This part joins a robot arm to its welded steel stand; 300 are needed a year. Below it is a square hollow head, 200 mm outside with an 8 mm wall, which is welded to its underside. The arm's round foot, 235 mm across, stands on top and is held by six M10 screws on a 212 mm circle, which reach 14 mm in, and two 8 mm dowels on the same circle at 0° and 180°.

With the arm's axis as datum and x to the right, a 60 mm cable sleeve passes at (-184.5, 20). Four M5 screws of a cable cover enter 10 mm at x = -240.5 and -128.5, y = -50.5 and 90.5. The stand's skin leaves 290 mm to the left and 148 mm to front and back, but only 132 mm at its folded seams, which run up past the plate about 107 mm to either side of the axis. The arm tips the joint with up to 1,440 N m, and its foot needs a flat seat. No thread may open into the weld below.

The depth of the M10 holes sets the thickness. Fourteen millimetres of screw, spare thread and the drill's point take 22.6 mm. In 25 mm S235 plate, with a seat sunk by 1 mm, 1.4 mm of metal remains underneath, so the holes stay blind above the weld.

The outline is 395 × 260 mm. It reaches 270 mm to the left, under the cable cover, but only 125 mm to the right. Laser cutting gives the outline, the 60 mm cable hole and a 150 mm hole in the middle.

Welding would warp a seat that was finished first. The plate is therefore welded to its head, and only then gets its 240 mm seat, threads and reamed dowel holes in one set-up. Four 9 mm holes, just outside the head's corners, take the studs that hold it down on the mill.

The part in CadQuery (millimetres):

```python
"""Top plate."""

import cadquery as cq

PITCH = {5: 0.8, 10: 1.5}
CLEARANCE = {8: 9}
BASE = dict(foot_t=16, pcd=212, screw=(10, 30), screws=6, dowel=(8, 20))
SHEET = 2
TOP_PLATE = dict(left=-270, right=125, depth=260, t=25, corner=10, cable_hole=60, middle_hole=150, seat=(240, 1), studs=(224, 232), stud=8)
CABLE_BOX = dict(left=-250, right=-119, front=-60, back=100, boss=15, screw=(5, 16), screw_seat=4)
CABLE_HOLE_AT = ((CABLE_BOX["left"] + CABLE_BOX["right"]) / 2, (CABLE_BOX["front"] + CABLE_BOX["back"]) / 2)


def blind(d, depth, above=0.2):
    """A drilled hole with its mouth at the origin and a conical end."""
    return (
        cq.Workplane("XZ")
        .polyline([(0, above), (d / 2, above), (d / 2, -depth), (0, -depth - 0.3 * d)])
        .close()
        .revolve(360, (0, 0), (0, 1))
    )


def tapped(thread, engaged):
    pitch = PITCH[thread]
    thread_depth = round(engaged + 2 * pitch, 1)
    core = blind(round(thread - pitch + 0.001, 1), round(thread_depth + 2 * pitch, 1))
    return core.union(cq.Workplane("XY", origin=(0, 0, 0.2)).circle(thread / 2).extrude(-thread_depth - 0.2)).val()


def dowelled(dowel):
    return blind(dowel[0] - 0.01, dowel[1] / 2).val()


p, c = TOP_PLATE, CABLE_BOX
seat_z = p["t"] - p["seat"][1]
top = cq.Workplane("XY", origin=(0, 0, p["t"]))
seat = cq.Workplane("XY", origin=(0, 0, seat_z))
cable_top = cq.Workplane("XY", origin=(*CABLE_HOLE_AT, p["t"]))

plate = (
    cq.Workplane("XY", origin=((p["left"] + p["right"]) / 2, 0, 0))
    .box(p["right"] - p["left"], p["depth"], p["t"], centered=(True, True, False))
    .edges("|Z")
    .fillet(p["corner"])
    .copyWorkplane(top)
    .circle(p["seat"][0] / 2)
    .cutBlind(-p["seat"][1])
    .copyWorkplane(top)
    .hole(p["middle_hole"])
    .copyWorkplane(cable_top)
    .hole(p["cable_hole"])
)

# All are blind, and end above the weld.
base_screw = tapped(BASE["screw"][0], BASE["screw"][1] - BASE["foot_t"])
base_dowel = dowelled(BASE["dowel"])
box_screw = tapped(c["screw"][0], c["screw"][1] - c["screw_seat"] - SHEET)
plate = (
    plate
    .cut(seat.polarArray(BASE["pcd"] / 2, 180 / BASE["screws"], 360, BASE["screws"]).eachpoint(lambda loc: base_screw.moved(loc), True))
    .cut(seat.polarArray(BASE["pcd"] / 2, 0, 360, 2).eachpoint(lambda loc: base_dowel.moved(loc), True))
    .cut(
        cable_top.rarray(c["right"] - c["left"] - c["boss"] - 4, c["back"] - c["front"] - c["boss"] - 4, 2, 2)
        .eachpoint(lambda loc: box_screw.moved(loc), True)
    )
)

# They hold the welded head down on the mill.
plate = plate.copyWorkplane(top).rarray(*p["studs"], 2, 2).hole(CLEARANCE[p["stud"]])

result = plate
```
